Needed: the small pulley on the motor that turns a welding robot's tool flange.

- Belt: round-tooth, 5 mm pitch, 6 mm wide, its middle 26.5 mm from the motor's face
- Driven pulley: 42 teeth, 304.2 mm away, turning at a third of the motor's speed; it guides the belt on the side away from this motor, so this one guides the other edge
- Motor shaft: 8 mm diameter, ending 30 mm from the face
- Key: 2 × 2 × 8 mm, centred 17 mm from the face, 1.2 mm deep in the shaft
- A fixed cover lies 33.5 mm from the face
- Torque 0.23 N m continuous, 0.46 N m peak; up to 5,300 rpm, with frequent reversals
- It must not creep along the shaft
- 600 a year

A third of the speed from a 42-tooth pulley means 14 teeth, so the toothed rim is 21.14 mm across. Low inertia helps a motor that reverses often, so I turn it from 6061-T6, mill the grooves, broach the keyway and anodise it.

The belt runs at the shaft's very end, while the key sits nearer the motor. The hub therefore points back toward the motor: 20 mm across and 9 mm long, right over the key. At peak the key presses on the aluminium with 115/(6 × 0.8) = 24 MPa, which the alloy bears easily.

Two M4 set screws in the hub, at 120° to either side of the keyway, hold it along the shaft. The teeth are 7 mm wide for the 6 mm belt. A single 27 mm flange on the motor side guides the belt, and the open outer side lets it slip on.

The model, in build123d:

```python
"""Motor pulley of A6, the axis that turns the tool flange. Its teeth begin at z = 0, which lies 23 mm from the motor's face, and z runs away from the motor."""

import math
from collections import namedtuple
from build123d import *

LEAD_IN = 0.5
PITCH = {3: 0.5, 4: 0.7, 5: 0.8, 6: 1, 8: 1.25, 10: 1.5}
Key = namedtuple("Key", "wide high long in_shaft in_hub")
KEYS = {8: Key(8, 7, 18, 4, 3.3), 6: Key(6, 6, 18, 3.5, 2.8), 5: Key(5, 5, 12, 3, 2.3), 3: Key(3, 3, 8, 1.8, 1.4), 2: Key(2, 2, 8, 1.2, 1)}  # DIN 6885 A
Servo = namedtuple("Servo", "square pilot circle screw flange length shaft reach key key_at")
ROLL_MOTOR = Servo(60, 50, 70, 5, 7, 120, 14, 30, KEYS[5], 17)  # A4
WRIST_MOTOR = Servo(40, 30, 46, 4, 5, 112, 8, 30, KEYS[2], 17)  # A5 and A6
HUB_CIRCLE = 78
Wave = namedtuple("Wave", "flange body length flange_from flange_to circle screw output out_circle out_screw spigot bore shaft overhang key key_at ratio")
ROLL_GEAR = Wave(128, 108, 66, 52, 62, 116, 4, 96, HUB_CIRCLE, 5, 66, 55, 61, 38, KEYS[2], 92, 50)
BEND_GEAR = Wave(80, 64, 36, 26, 34, 72, 3, 54, 44, 4, 28, 16, 25, 11, KEYS[2], 42, 80)


def polar(r, angle):
    return r * math.cos(math.radians(angle)), r * math.sin(math.radians(angle))


def corners(w, h):
    return [(-w / 2, -h / 2), (w / 2, -h / 2), (w / 2, h / 2), (-w / 2, h / 2)]


def outline(points):
    """A polygon; a third number rounds that corner."""
    if sum(a[0] * b[1] - a[1] * b[0] for a, b in zip(points, [*points[1:], points[0]])) < 0:
        points = points[::-1]
    with BuildSketch() as sketch:
        Polygon(*[p[:2] for p in points], align=None)
        for x, y, radius in (p for p in points if len(p) > 2):
            fillet(sketch.vertices().sort_by_distance((x, y, 0))[0], radius)
    return sketch.sketch


def turned(profile, plane=Plane.XY, arc=360):
    """A profile (radius, level) revolved about the plane's normal."""
    with BuildPart() as part:
        revolve(Plane(plane.origin, plane.x_dir, -plane.y_dir) * outline(profile), Axis(plane.origin, plane.z_dir), arc)
    return part.part


def tube_profile(bore, outside, start, end):
    return [(bore / 2, start), (outside / 2, start), (outside / 2, end), (bore / 2, end)]


Holes = namedtuple("Holes", "note side at points d depth kind through pitch point", defaults=("drill", False, 0, 140))  # mouths level with "at"; drill, tap, ream or flat


def hole_profile(hole):
    """Half section of a hole. A thread is drawn at its major diameter, and its drill goes three pitches deeper."""
    r = hole.d / 2
    if hole.through or hole.kind == "flat":
        return tube_profile(0, hole.d, -hole.depth, 0)
    pitch = hole.pitch or PITCH.get(hole.d)
    core, more = {"tap": (r - (pitch or 0) / 2, 3 * (pitch or 0)), "ream": (r - 0.1, 1), "drill": (r, 0)}[hole.kind]
    step = [(core, -hole.depth), (core, -hole.depth - more)] if more else []
    return [(0, 0), (r, 0), (r, -hole.depth), *step, (0, -hole.depth - more - core / math.tan(math.radians(hole.point / 2)))]


Round = namedtuple("Round", "outside inside")


def lathe(shape):
    """Revolves a turned piece; a bore that stops short of an end is blind."""
    outer = [(d / 2, z) for d, z in shape.outside]
    inner = [(d / 2, z) for d, z in shape.inside]
    start = [] if inner and inner[0][1] == outer[0][1] else [(0, outer[0][1])]
    end = [] if inner and inner[-1][1] == outer[-1][1] else [(0, outer[-1][1])]
    revolve(Plane.XZ * outline([*outer, *end, *inner[::-1], *start]), Axis.Z)


def plain_bore(d, start, end, edge=LEAD_IN):
    return [(d + 2 * edge, start), (d, start + edge), (d, end - edge), (d + 2 * edge, end)]


Radial = namedtuple("Radial", "angles radius level d depth kind through", defaults=("tap", True))  # holes drilled toward the axis in a jig


def radial_planes(holes, out=0):
    return [Plane((*polar(holes.radius + out, a), holes.level), (0, 0, 1), (*polar(1, a), 0)) for a in holes.angles]


def cross_drill(holes):
    hole = turned(hole_profile(Holes("", "", (), (), holes.d, holes.depth, holes.kind, holes.through, point=118)))
    add([plane * hole for plane in radial_planes(holes)], mode=Mode.SUBTRACT)


def keyway_floor(bore, key):
    return bore / 2 + key.in_hub


def cut_keyway(bore, key, start, end):
    floor = keyway_floor(bore, key)
    extrude(Pos(floor / 2, 0, start) * outline(corners(floor, key.wide)), end - start, dir=(0, 0, 1), mode=Mode.SUBTRACT)


KeyedEnd = namedtuple("KeyedEnd", "shaft key key_at")
A6_SHAFT_END = KeyedEnd(10, KEYS[3], 110)
Pulley = namedtuple("Pulley", "teeth bore key wide hub hub_long nose lip", defaults=(0, 0, 0, 0))  # a nose or a lip, which this pulley lacks, keeps a bearing's ring in place
PULLEYS = {"A4 motor pulley": Pulley(30, ROLL_MOTOR.shaft, ROLL_MOTOR.key, 11, 28, 9), "A4 pulley": Pulley(48, ROLL_GEAR.shaft, ROLL_GEAR.key, 11, 73, 9),
           "A5 motor pulley": Pulley(24, WRIST_MOTOR.shaft, WRIST_MOTOR.key, 7, 20, 6.5), "A5 pulley": Pulley(24, BEND_GEAR.shaft, BEND_GEAR.key, 7, lip=17),
           "A6 motor pulley": Pulley(14, WRIST_MOTOR.shaft, WRIST_MOTOR.key, 7, 20, 9), "A6 pulley": Pulley(42, A6_SHAFT_END.shaft + 0.02, A6_SHAFT_END.key, 7, nose=2)}
BELT_PITCH = 5
BELT_CORD = 0.57
GROOVE = 3.2
GROOVE_DEEP = 2.1


def pulley_d(pulley):
    return round(pulley.teeth * BELT_PITCH / math.pi - 2 * BELT_CORD, 2)


def pulley_shape(pulley):
    d, back, end = pulley_d(pulley), -2 if pulley.lip else -1, pulley.wide + pulley.nose
    start = back - pulley.hub_long
    hub = [(pulley.hub - 1, start), (pulley.hub, start + 0.5), (pulley.hub, back)] if pulley.hub else []
    nose = [(12.6, pulley.wide), (12.6, end)] if pulley.nose else []
    bore = plain_bore(pulley.bore, start, end, 0.3)
    if pulley.lip:
        bore[:2] = [(pulley.lip, start), (pulley.lip, -1), (pulley.bore, -1)]
    return Round([*hub, (round(d + 6), back), (round(d + 6), 0), (d, 0), (d, pulley.wide - LEAD_IN), (d - 2 * LEAD_IN, pulley.wide), *nose], bore)


def pulley_screws(pulley):
    """Two set screws keep it in place: in the hub, or else sunk under the roots of two grooves."""
    if pulley.hub:
        return Radial((120, 240), pulley.hub / 2, -1 - pulley.hub_long / 2, 4, (pulley.hub - pulley.bore) / 2 + 1)
    return Radial((120, 240), pulley_d(pulley) / 2, pulley.wide / 2, 3 if pulley.lip else 4, (pulley_d(pulley) - pulley.bore) / 2 + 1)


def pulley_holes(pulley):
    """A deep hole is drilled free down to the last 10 mm of thread."""
    taps = pulley_screws(pulley)
    free = taps.depth - 11
    return [taps._replace(d=taps.d + 0.2, depth=free, kind="drill", through=False), taps._replace(radius=taps.radius - free, depth=11)] if free > 0 else [taps]


pulley = PULLEYS["A6 motor pulley"]

with BuildPart() as part:
    lathe(pulley_shape(pulley))
    with BuildSketch():
        with PolarLocations(pulley_d(pulley) / 2 - GROOVE_DEEP + 3, pulley.teeth):
            SlotOverall(6, GROOVE)
    extrude(amount=pulley.wide, mode=Mode.SUBTRACT)
    cut_keyway(pulley.bore, pulley.key, -2 - pulley.hub_long, pulley.wide + pulley.nose)
    for holes in pulley_holes(pulley):
        cross_drill(holes)

result = part.part
```
